The battery of a small drone slides in from the tail along the lower deck. Something has to end its travel at the same place every time, because the pack's position sets the aircraft's balance.

Measured from the pack's front face, forward positive, and from the deck's top:

- Pack: 45 mm wide, 32 mm high, edges rounded to 4 mm, 0.4 kg, its underside 1 mm above the deck.
- Deck: 1.6 mm thick, with two M3 x 8 screws from below, 22 mm ahead and 16 mm to each side of the centreline.
- The flight controller begins 40 mm ahead and must be shielded from the pack.
- The upper deck is 38 mm above the lower.
- Load: a hand pushing the pack home with 20 N.
- 30 a year.

I use an upright wall, 34 mm wide and 28 mm high, so it meets the flat of the pack's end and stays inside the rounded edges at the top and sides. It is only 2.5 mm thick. Two 2 mm ribs run forward from it to the screws and take the push.

Half of the 20 N acts on each rib at mid-height of the pack, 17 mm up. Where the rib meets its boss it is 7.3 mm high, and the bending there is about 8 MPa. PA12 stands several times that, and gives a little instead of cracking.

The bosses are 8 mm across and 7.8 mm high, for heat-set M3 inserts. The screws reach 6.4 mm in and do not bottom. The bosses end 26 mm ahead of the pack, well short of the flight controller. Thirty pieces with ribs and bosses in one are a job for powder printing, which needs no tool and no supports.

The part in build123d (millimetres):

```python
"""Battery stop. A ribbed wall that the pack is pushed up to; it sets the balance and shields the electronics.
The pack's front face is at x = -45 here, and the deck's top at z = 0; x is forward."""

from build123d import *

INSERT_D, INSERT_L, INSERT_HOLE = 4, 6, 7.8
BATTERY_X, BATTERY = -115, (140, 45, 32)
STOP_SCREWS = [(-23, 16), (-23, -16)]
STOP, STOP_RIB_T, STOP_BOSS_D = (2.5, 34, 28), 2, 8
UP = (Align.CENTER, Align.CENTER, Align.MIN)

x = BATTERY_X + BATTERY[0] / 2
with BuildPart() as stop:
    with BuildSketch(Plane.YZ.offset(x)) as wall:
        Rectangle(*STOP[1:], align=(Align.CENTER, Align.MIN))
        fillet(wall.vertices().group_by(Axis.Y)[-1], 3)
    extrude(amount=STOP[0])
    for screw_x, y in STOP_SCREWS:
        with BuildSketch(Plane.XZ.offset(-y)):
            Polygon((x, 0), (screw_x, 0), (screw_x, INSERT_L - 2), (x, STOP[2] - 6), align=None)
        extrude(amount=STOP_RIB_T / 2, both=True)
    with Locations(*STOP_SCREWS):
        Cylinder(STOP_BOSS_D / 2, INSERT_HOLE, align=UP)
        Hole(INSERT_D / 2)

result = stop.part
```
